- Top section of a telescopic tripod leg. Datum: the leg's pivot, lengths measured down the leg, x pointing out of the stand.
- A hinge cap holds it from 14 to 31 mm. A lock body holds its lower end, from 343 to 371.5 mm. Both are plastic, will be shaped to suit and must not come off.
- Two smaller sections of similar outline nest inside. They slide but must not turn. Between neighbours they need 0.95 mm at back and sides for guides, and 0.3 mm in front.
- A pad of 5 × 15 mm passes through one side, centred at 359.25 mm and x = 2, and presses the next section with up to 300 N.
- Outline within 22 × 15 mm.
- Knock: 20 N sideways at the foot, 932 mm down.
- Light, weatherproof; 150,000 a year.

A shape that is not round keeps the sections from turning. This one is a rounded trapezoid, about 20 mm wide and 13.5 mm deep, with a crowned front. Its sides slant by 14°, so a pad pressing on one side wedges the inner section against the far side and the front, and takes out play both ways.

At 150,000 a year an own extrusion pays. 6063-T6 with an even 1 mm wall and one void extrudes well and is light. The sideways knock gives 20 N × 901 mm ≈ 18 N m at the cap's mouth, about 80 MPa.

The tube is 357.5 mm long, from the cap's floor at 14 mm to the lock's at 371.5 mm. One side has a window of 5.6 × 15.6 mm, which leaves the pad 0.3 mm all round. Two 5 mm holes in the front, 7 and 18 mm from the lower end, let the lock's plastic be pressed in to hold it. A 3 mm hole in the back takes the cap's pin. Anodising follows the cutting.

The model, in CadQuery:

```python
"""Upper tube. z = 0 at its lower end, 371.5 mm down from the pivot; z points up the leg."""

from math import cos, radians, tan
import cadquery as cq

PIN_D = 3
TUBE_BACK, TUBE_FRONT, TUBE_HALF, TUBE_SLANT, TUBE_CROWN, TUBE_CORNER = -4.5, 9, 7.5, 14, 30, 2.5
TUBE_WALL = 1
SHIM_GAP = 0.95
CAP_FLOOR = 14
LOCK_TOP = 343
LOCK_H = 32.5
LOCK_LIP = 4
STAKE_D = 5
STAKES = (7, 18)
CAP_PIN_DOWN = 24
TUBE_LENGTH = LOCK_TOP + LOCK_H - LOCK_LIP - CAP_FLOOR
PAD_X, PAD_W, PAD_L, PAD_CORNER, PAD_PLAY = 2, 5, 15, 1.3, 0.6


def side_y(size, x):
    """Where the slanted side of a leg tube lies; size 0 is the upper tube, 2 the lower."""
    return TUBE_HALF + (x - TUBE_BACK) * tan(radians(TUBE_SLANT)) - size * (TUBE_WALL + SHIM_GAP) / cos(radians(TUBE_SLANT))


def leg_bar(grow=0.0):
    """A solid bar with the outline of the tube, grown all round: a rounded trapezoid with a crowned front."""
    back, front, wider = TUBE_BACK - grow, TUBE_FRONT + 5, grow / cos(radians(TUBE_SLANT))
    crown_x = TUBE_FRONT - TUBE_CROWN
    crown = (
        cq.Workplane("XY", origin=(crown_x, 0, 0))
        .circle(TUBE_CROWN + grow)
        .extrude(TUBE_LENGTH)
        .rotate((crown_x, 0, 0), (crown_x, 0, 1), 180)  # keeps the seam off the front
    )
    return (
        cq.Workplane("XY")
        .polyline([(x, way * (side_y(0, x) + wider)) for x, way in ((back, -1), (front, -1), (front, 1), (back, 1))])
        .close()
        .extrude(TUBE_LENGTH)
        .intersect(crown)
        .edges("|Z")
        .fillet(TUBE_CORNER + grow)
    )


# The opening in the tube's +y side, through which the pressure pad reaches the next section
window = (
    cq.Workplane("XZ", origin=(PAD_X, side_y(1, PAD_X) - 2, LOCK_H / 2 - LOCK_LIP))
    .rect(PAD_W + PAD_PLAY, PAD_L + PAD_PLAY)
    .extrude(-10)
    .edges("|Y")
    .fillet(PAD_CORNER + PAD_PLAY / 2)
)

stakes = (
    cq.Workplane("YZ", origin=(TUBE_FRONT, 0, 0))
    .pushPoints([(0, up) for up in STAKES])
    .circle(STAKE_D / 2)
    .extrude(1.5 * TUBE_WALL, both=True)
)

pin_hole = (
    cq.Workplane("YZ", origin=(TUBE_BACK, 0, TUBE_LENGTH - (CAP_PIN_DOWN - CAP_FLOOR)))
    .circle(PIN_D / 2)
    .extrude(1.5 * TUBE_WALL, both=True)
)

result = leg_bar().cut(leg_bar(-TUBE_WALL)).cut(window).cut(stakes).cut(pin_hole)
```
